A welding robot's forearm needs a hollow link between its turning shaft and its wrist fork, whose faces are 567 mm apart. The rear face has a 106 mm pilot, 4 deep, and twelve M5 threads on a 123 mm circle. The front has a 94 mm pilot, 4 deep, and eight M6 threads on 117 mm. Both faces are 134 mm across, with a 4 mm pin at the top of the screw circle, midway between two threads. Wrist leads with a 25 mm plug pass inside. A welding hose is clamped along the top at two M6 points, 301 mm apart. In the worst crash the tube bends with up to 2,400 N m at the rear and 800 N m at the front; stiffness matters for accuracy. The link moves, so keep it light. 400 a year.

I want a light, stiff tube with flanges and bosses in one piece, so it is a cored sand casting in A356, heat-treated to T6. Only the ends and the two hose threads are machined.

The load falls toward the wrist, so the tube tapers from 112 to 100 mm outside, with a 6 mm wall. At the rear I = π/4 × (56⁴ − 50⁴) = 2.8 × 10⁶ mm⁴, and the crash gives 2.4 × 10⁶ × 56 / 2.8 × 10⁶ = 48 MPa. That is low for this alloy; stiffness sets the section.

The flanges are 8 mm thick at the rear and 10 at the front, with spigots 3.5 mm high for the pilots. The threads are in the neighbours, so the screw heads lie behind each flange, outside the tube, and can be reached from the side. The wall thickens at both ends, where it meets the flanges. The two hose bosses stand on top. The rear one is thickened from inside so its blind M6 thread does not break through; the front one stands higher above the tapered tube, and the plain wall leaves 4.7 mm under its hole.

The model, in OpenSCAD:

```openscad
// Forearm tube.

$fn = 96;
eps = 0.01;

LEAD = 0.5;  // lead-in chamfer
BREAK = 0.4;  // chamfer on the cut edges that a hand meets
MILLED_FIT = 0.13;
PITCH_M6 = 1;
CLEAR_M5 = 5.5;
CLEAR_M6 = 6.6;

PILOT = 4;
SMALL_PIN = 4;
COLLAR_R = 67;
TUBE_X = 208;  // the tube's two joint faces, from J3
FORK_X = 775;
TUBE_L = FORK_X - TUBE_X;
TUBE_R = [56, 50];
TUBE_WALL = 6;
TUBE_FLANGE = [8, 10];
TUBE_PCD = [123, 117];
TUBE_PILOT = [106, 94];
TUBE_BOSSES = [[174, 62], [475, 63]];  // along the tube, height above its axis
TUBE_SPIGOT = PILOT - 0.5;
TUBE_SCREWS = [12, 8];
TUBE_CLEAR = [CLEAR_M5, CLEAR_M6];

// Half a section (radius, height), revolved about z.
module round_body(points) {
    rotate_extrude($fn = 192) polygon(points);
}

module along_x() {
    rotate([0, 90, 0]) children();
}

// Joint face k, with z out of the tube and x along the tube's y.
module on_end(k) {
    translate([k * TUBE_L, 0, 0]) rotate([k == 0 ? -90 : 90, 0, 90]) children();
}

// Upright on the tube's +y side, at x.
module on_boss(x, y = 0) {
    translate([x, y, 0]) rotate([-90, 0, 0]) children();
}

// A round cast boss from z0 to z1, with its top edge rounded.
module boss(r, z0, z1, slope, round_r) {
    top_r = r - slope * (z1 - z0);
    centre_r = top_r + slope * round_r - round_r * sqrt(1 + slope * slope);
    start = atan(slope);
    steps = 24;
    rotate_extrude() polygon(concat(
        [[0, z0], [r, z0]],
        [for (i = [0:steps]) let (a = start + (90 - start) * i / steps)
            [centre_r + round_r * cos(a), z1 - round_r + round_r * sin(a)]],
        [[0, z1]]
    ));
}

module clear_hole(d, depth) {
    translate([0, 0, -depth - eps]) cylinder(d = d, h = depth + eps + 1.5);
}

module tapped_hole(d, depth, pitch) {
    r = d / 2;
    core = (d - pitch) / 2;
    drilled = depth + 3 * pitch;
    rotate_extrude() polygon([
        [0, 1.5], [r, 1.5], [r, -depth], [core, -depth],
        [core, -drilled], [0, -drilled - 0.6 * core]
    ]);
}

module tube_body() {
    past = TUBE_SPIGOT + 2;
    along_x() round_body([
        [0, -past - 7],
        [COLLAR_R, -past],
        [COLLAR_R, TUBE_FLANGE[0] + 1.5],
        [TUBE_R[0], TUBE_FLANGE[0] + 3],
        [TUBE_R[1], TUBE_L - TUBE_FLANGE[1] - 3.5],
        [COLLAR_R, TUBE_L - TUBE_FLANGE[1] - 1.5],
        [COLLAR_R, TUBE_L + past],
        [0, TUBE_L + past + 7]
    ]);
    for (b = TUBE_BOSSES)  // for a welding hose's clamps
        on_boss(b[0]) boss(10, TUBE_R[1] - TUBE_WALL, b[1], 0.08, 2);
}

module tube_room() {
    r0 = TUBE_R[0] - TUBE_WALL;
    r1 = TUBE_R[1] - TUBE_WALL;
    difference() {
        along_x() round_body([
            [0, -14], [r0 - 2, -14], [r0 - 2, 10], [r0, 24],
            [r1, TUBE_L - 24], [r1 - 2, TUBE_L - 10], [r1 - 2, TUBE_L + 14], [0, TUBE_L + 14]
        ]);
        for (b = TUBE_BOSSES) {
            low = b[1] - 17;
            high = TUBE_R[0] - 2;
            on_boss(b[0], low)
                cylinder(r1 = 13 - 0.5 * (high - low), r2 = 13, h = high - low);
        }
    }
}

module end_cut(pilot, thick, r) {
    spigot = (pilot - MILLED_FIT) / 2;
    round_body([
        [0, TUBE_SPIGOT],
        [spigot - LEAD, TUBE_SPIGOT],
        [spigot, TUBE_SPIGOT - LEAD],
        [spigot, 0],
        [COLLAR_R - BREAK, 0],
        [COLLAR_R + 2, -BREAK - 2],
        [COLLAR_R + 2, 12],
        [0, 12]
    ]);
    // seat of the screw heads
    round_body([
        [r + 0.5, -thick],
        [r + 0.5, -thick - 4],
        [COLLAR_R + 2, -thick - 4],
        [COLLAR_R + 2, BREAK + 2 - thick],
        [COLLAR_R - BREAK, -thick]
    ]);
}

module end_holes(k) {
    count = TUBE_SCREWS[k];
    for (i = [0:count - 1])
        rotate([0, 0, (i + 0.5) * 360 / count])
            translate([TUBE_PCD[k] / 2, 0, 0])
                clear_hole(TUBE_CLEAR[k], TUBE_FLANGE[k]);
    translate([TUBE_PCD[k] / 2, 0, 0]) clear_hole(SMALL_PIN, TUBE_FLANGE[k]);
}

difference() {
    tube_body();
    tube_room();
    for (k = [0, 1])
        on_end(k) {
            end_cut(TUBE_PILOT[k], TUBE_FLANGE[k], TUBE_R[k]);
            end_holes(k);
        }
    for (b = TUBE_BOSSES)
        on_boss(b[0], b[1]) tapped_hole(6, 9, PITCH_M6);
}
```
